The part crosses the open tip of a small robot gripper and keeps a bottle from slipping out forwards.

- Datum: the face of the moving finger, a 2 mm plate with a 3.7 mm hole. One 6-32 screw, 7.9 mm long, comes through it and holds the part, which stands square to the plate.
- The bottle touches the same face. It is 60 mm across, so its middle lies 30 mm from the datum.
- The opposite finger is 61.9 mm from the datum when closed and must not be touched.
- Load: about 1 N from the bottle, anywhere along the part.
- As a kit piece it should also join two plates, with a screw at each end.
- Indoor use. 5,000 a year.

To stop the bottle, the part has to reach well past its middle at 30 mm, yet stay clear of the other finger at 61.9 mm. A round post 50.8 mm long passes the middle by nearly 21 mm and leaves 11 mm free.

The load hardly matters: 1 N at the end bends the threaded root with about 2 MPa. The screw sets the thickness. Quarter-inch bar, 6.35 mm, leaves 1.4 mm of wall round a 6-32 thread and needs no turning on the outside.

I saw the bar from 6061-T6, face both ends, and drill and tap each one. The threads are 10 mm deep in 13 mm holes, so the tap has room for chips. The screw reaches 5.9 mm in. Both ends are alike, so there is no wrong way round. Chamfers of 0.4 mm and anodising finish it.

The part in CadQuery (millimetres):

```python
"""Post 51."""

import cadquery as cq

THREAD_D = 3.5
TAP_DRILL = 2.7
POST_D, POST_THREAD, POST_DRILLED = 6.35, 10, 13  # 1/4 inch bar
LONG_POST = 50.8
EDGE = 0.4  # chamfer on turned pieces
length = LONG_POST

part = (
    cq.Workplane("XY")
    .circle(POST_D / 2)
    .extrude(length)
    .edges("%CIRCLE")
    .chamfer(EDGE)
)
for end in (">Z", "<Z"):
    part = (
        part.faces(end)
        .workplane(origin=(0, 0, 0))
        .cboreHole(TAP_DRILL, THREAD_D, POST_THREAD, POST_DRILLED)
    )

result = part
```
